The lower rail behind a robot's screen stands ahead of the mast. Two short links bridge the gap, one at each post.
- Datum: the post's front face, which is vertical. The post is mild steel tube, 25 mm square.
- The rail is the same tube. Its rear face leans back 15 degrees and crosses the link's level axis 128 mm ahead of the datum.
- Both joints are permanent and closed all round, and the whole mast is then powder-coated.
- Load: a 12 kg screen, taken as hanging on these two links alone, so 59 N down at the front end of each.
- 600 needed a year.

The loads are light: 59 N at 128 mm is 7.6 N m. A 25 × 25 × 2 mm steel tube, with about 1,200 mm³, sees 6 MPa. A smaller section would do for strength, but this one matches post and rail, so the saw shop stocks one tube. The match has a price: the tubes' corners are rounded to 3 mm, so two of the link's four walls at each end, the sides at the post and the top and bottom at the rail, stand over a rounding and not on a flat. There the weld must fill a groove that opens to about 3 mm.

The rear end is cut square for the post. The front end is cut at 15 degrees, with the upper side shorter, so it lies flat on the leaning rail. On the axis the length is 128 mm.

With both ends welded shut, hot gas would be trapped inside and blow through the last of the seam. A 4 mm hole across the middle of the tube lets it out.

The part in CadQuery (millimetres):

```python
"""Arm: the link, stood on end. z = 0 is the post's front face, z runs ahead and y is up."""

import math
import cadquery as cq

LEAN = 15
CHIN = (-286, 353)
FACE = cq.Plane((0, *CHIN), xDir=(1, 0, 0), normal=(0, -math.cos(math.radians(LEAN)), math.sin(math.radians(LEAN))))
SHIELD_T = 3
LCD = (408, 713, 1.5)  # its glass
PANEL = (420, 725, 25)  # its chassis
AIR_GAP = 5  # between the cover glass and the LCD, which touches nothing but its own chassis
PANEL_W = -SHIELD_T - AIR_GAP - LCD[2]  # the chassis' front
PANEL_BOSS = (12, 7.5)  # on its back, for M4: diameter and height
SHEET_T = 2
TUBE = (25, 2, 3)  # square tube: side, wall, corner
VENT_HOLE = 4  # lets the welding gas out
MAST_Y = -14
RAIL_V = (235, 824)  # the two rails under the cradle
LUG = (64, 25, 4)  # welded on each end of these rails
CRADLE_W = PANEL_W - PANEL[2] - PANEL_BOSS[1] - SHEET_T  # its back
RAIL_W = CRADLE_W - LUG[2]  # the rails' front
ARM_END = FACE.toWorldCoords((0, RAIL_V[0], RAIL_W - TUBE[0]))
ARM_L = MAST_Y - TUBE[0] / 2 - ARM_END.y


def tube(length, mitre=0):
    """Square tube along z from 0; its far end is cut so that it is shorter on +y."""
    side, wall, corner = TUBE
    bore_side = side - 2 * wall
    piece = cq.Workplane("XY").rect(side, side).extrude(length + side).edges("|Z").fillet(corner)
    bore = cq.Workplane("XY").rect(bore_side, bore_side).extrude(length + side).edges("|Z").fillet(corner - wall)
    angle = math.radians(mitre)
    end = cq.Plane((0, 0, length), xDir=(1, 0, 0), normal=(0, math.sin(angle), math.cos(angle)))
    waste = cq.Workplane(end).rect(3 * side, 3 * side).extrude(2 * side)
    return piece.cut(bore).cut(waste)


vent = cq.Workplane("YZ", origin=(0, 0, ARM_L / 2)).circle(VENT_HOLE / 2).extrude(TUBE[0], both=True)
arm = tube(ARM_L, LEAN).cut(vent)

result = arm
```
